This is the upper housing of a 22 Wh lithium pack that drops into a drone's back. It must not feed a flame. 20,000 a year.

Datum: pack's underside at the body's centre; x across, y aft, z up, in mm.

- Bay: ends at y −53.2 and 62.2. Recesses, |x| 16.3, run on to −56.4 and 65.4; their last 1.75 widens to |x| 17.5. These are sizes at the bottom; the walls lean outward by 0.6° going up.
- Outside flush with the body: 38.7 wide at z 0, sides leaning in 1°, top z 22 with 2.2 chamfers.
- Cells: 34 x 98, centred y −2.1, top z 19.2; they may swell 1.5 upward.
- Cell tabs: x ±3.75 and ±11.25, y 47 to 52; they must not touch.
- Floor plate: z 0 to 1.2, edge 0.95 inside the outline.
- Circuit board top: z 2; micro-USB at its rear end.
- Button: 9.6 x 3.6 at (0, 56), through the top.

Flame resistance settles the material: PC-ABS rated V0, moulded as a cup that opens downward. Such a rating holds only down to the thickness that was tested, so the grade must have it at 0.6 mm, the tips of the tab ribs. The floor plate's rebate leaves 0.9 mm of the wall.

Walls are 1.3 mm. That puts the inner roof at z 20.7 and leaves the cells exactly their 1.5 mm to swell. The sides and chamfers continue the drone's own.

At each end a tongue enters the bay's recess, with 0.25 mm of clearance at the foot, which the drafts of pack and bay open to 0.7 at the top. Ears on the tongues, 1.4 mm thick at the foot and 0.9 at the top, run in the widened slots, so the pack can only travel straight up and down.

Three ribs, 0.6 mm thick at their tips, hang from the roof between the tabs and stop 0.4 mm above the board. If a tab bends, it meets plastic and not its neighbour. Their draft is 0.25°, which makes 0.76 mm at the roots, under 60% of the 1.3 mm roof. Ribs of 1 mm with the 0.6° of the pack's ends would thicken to 1.4 there, and leave sink marks on the visible top. With so little draft, their slots in the tool must be polished along the draw.

The USB opening runs out at the lower rim, so the tool needs no slide. The floor plate fits a 1.2 mm deep rebate there. The button's slot is 9.8 x 3.8 mm, 0.1 mm clear all round.

The model, in build123d:

```python
"""Battery case, at its place in the drone: the pack's underside lies at z = 25 here, not at 0. The spine is the drone's body."""

import math
from functools import cache
from build123d import *

WALL = 1.2
DRAFT = 1
RIB_DRAFT = 0.6
GAP = 0.2
SPINE_LENGTH, SPINE_R = 200, 19.6
SPINE_SPAN = SPINE_LENGTH - 2 * SPINE_R
BELLY_Z, RIM_Z, TOP_Z, CHAMFER = 7, 9.5, 47, 2.2
DECK_Z = 24.7
BAY_Y, TONGUE_Y, TONGUE_X = (-53.2, 62.2), (-56.4, 65.4), 16.3
EAR_X = 17.5
EAR_T = 1.4
PACK_PUSH = 0.3  # the pack rests this far above the bay's floor
PACK_Z, PACK_WALL, PACK_GAP = DECK_Z + PACK_PUSH, 1.3, 0.25
PACK_FLOOR_Z, REBATE = PACK_Z + WALL, 0.4
TAB_PITCH, COMB_Y = 7.5, (47.6, 51.9)  # ribs of the case stand between the cells' tabs
COMB_T, COMB_DRAFT = 0.6, 0.25  # thickness at their tips; their roots stay thin enough not to sink the roof
BUTTON = (9.6, 3.6)
BUTTON_Y = 56
USB_OPENING = (8.2, 3.2)  # micro USB
PACK_BOARD = (28.6, 53.2, 0.8)
SIDES = (1, -1)


def lean(height, draft=DRAFT):
    return height * math.tan(math.radians(draft))


def across(width, middle=0):
    return middle - width / 2, middle + width / 2


def slab(xs, ys, zs, draft=0, mode=Mode.ADD):
    """A block of that size at the first z, which narrows toward the second by its draft."""
    sections = []
    for z, inset in zip(zs, (0, lean(abs(zs[1] - zs[0]), draft))):
        with BuildSketch(Plane.XY.offset(z), mode=Mode.PRIVATE) as section:
            with Locations((sum(xs) / 2, sum(ys) / 2)):
                Rectangle(abs(xs[1] - xs[0]) - 2 * inset, abs(ys[1] - ys[0]) - 2 * inset)
        sections.append(section.sketch.face())
    loft(sections, ruled=True, mode=mode)


def oval(profile, span):
    """A body with half-round ends: the (r, z) profile runs round two centres, span apart along y."""
    with BuildPart() as body:
        for side in SIDES:
            centre = (0, side * span / 2, 0)
            with BuildSketch(Plane(centre, x_dir=(side, 0, 0), z_dir=(0, -side, 0)), mode=Mode.PRIVATE) as section:
                Polygon(*profile, align=None)
            face = Plane(centre, x_dir=(side, 0, 0), z_dir=(0, -side, 0)) * section.sketch_local
            extrude(face, amount=span, dir=(0, -side, 0))
            revolve(face, Axis(centre, (0, 0, 1)), 180)
    return body.part


def side_x(z):
    """Half the spine's width at that height."""
    return SPINE_R - lean(z - RIM_Z)


@cache
def spine_body(inset=0.0, bottom=None):
    """The spine's outer body, or what lies inset inside it; with bottom, it runs straight down to there."""
    edge = inset * math.tan(math.radians(22.5))
    shoulder = TOP_Z - CHAMFER
    top = [(side_x(shoulder - edge) - inset, shoulder - edge), (side_x(shoulder) - CHAMFER - edge, TOP_Z - inset), (0, TOP_Z - inset)]
    if bottom is None:
        low = [(0, BELLY_Z + inset), (SPINE_R - CHAMFER - edge, BELLY_Z + inset), (SPINE_R - inset, RIM_Z + edge)]
    else:
        low = [(0, bottom), (side_x(bottom) - inset, bottom)]
    return oval(low + top, SPINE_SPAN)


def ear_ys(start, width):
    """At each end of the bay, the stretch that begins so far inside that end."""
    return [(end - way * start, end - way * (start + width)) for end, way in zip(TONGUE_Y, (-1, 1))]


def pack_ends():
    return (TONGUE_Y[0] + PACK_GAP, TONGUE_Y[1] - PACK_GAP), (BAY_Y[0] + PACK_GAP, BAY_Y[1] - PACK_GAP)


@cache
def pack_body(inset=0.0, bottom=PACK_Z):
    """The battery's outer body, or what lies inset inside it: flush with the spine, with a guide tongue at each end."""
    tongue, cheeks = pack_ends()
    with BuildPart() as pack:
        slab(across(2 * SPINE_R + 2), (cheeks[0] + inset, cheeks[1] - inset), (bottom, TOP_Z + 1), RIB_DRAFT)
        slab(across(2 * (TONGUE_X - PACK_GAP - inset)), (tongue[0] + inset, tongue[1] - inset), (bottom, TOP_Z + 1), RIB_DRAFT)
        add(spine_body(inset, RIM_Z), mode=Mode.INTERSECT)
    return pack.part


def pack_floor_plan(inset):
    tongue, cheeks = pack_ends()
    with BuildSketch(Plane.XY.offset(PACK_Z), mode=Mode.PRIVATE) as plan:
        for ys, half in ((tongue, TONGUE_X - PACK_GAP), (cheeks, side_x(PACK_Z))):
            with Locations((0, sum(ys) / 2)):
                Rectangle(2 * (half - inset), ys[1] - ys[0] - 2 * inset)
    return Pos(Z=PACK_Z) * plan.sketch_local


def cut_usb_opening(mode=Mode.SUBTRACT):
    top = PACK_FLOOR_Z + PACK_BOARD[2] + USB_OPENING[1] - 0.2
    slab(across(USB_OPENING[0]), across(6, TONGUE_Y[1]), (top, PACK_Z - 1), -RIB_DRAFT, mode)


with BuildPart() as case:
    for ys in ear_ys(PACK_GAP, EAR_T):
        slab(across(2 * (EAR_X - GAP)), ys, (PACK_Z, TOP_Z + 1), RIB_DRAFT)
    add(spine_body(0, RIM_Z), mode=Mode.INTERSECT)
    add(pack_body())
    add(pack_body(PACK_WALL, PACK_Z - 0.5), mode=Mode.SUBTRACT)
    for k in (-1, 0, 1):
        slab(across(COMB_T, k * TAB_PITCH), COMB_Y, (PACK_FLOOR_Z + PACK_BOARD[2] + 0.4, TOP_Z - PACK_WALL + 0.3), -COMB_DRAFT)
    extrude(pack_floor_plan(PACK_WALL - REBATE), amount=WALL, mode=Mode.SUBTRACT)
    with BuildSketch(Plane.XY.offset(TOP_Z)):
        with Locations((0, BUTTON_Y)):
            SlotOverall(BUTTON[0] + GAP, BUTTON[1] + GAP)
    extrude(amount=-PACK_WALL, mode=Mode.SUBTRACT)
    cut_usb_opening()

result = case.part
```
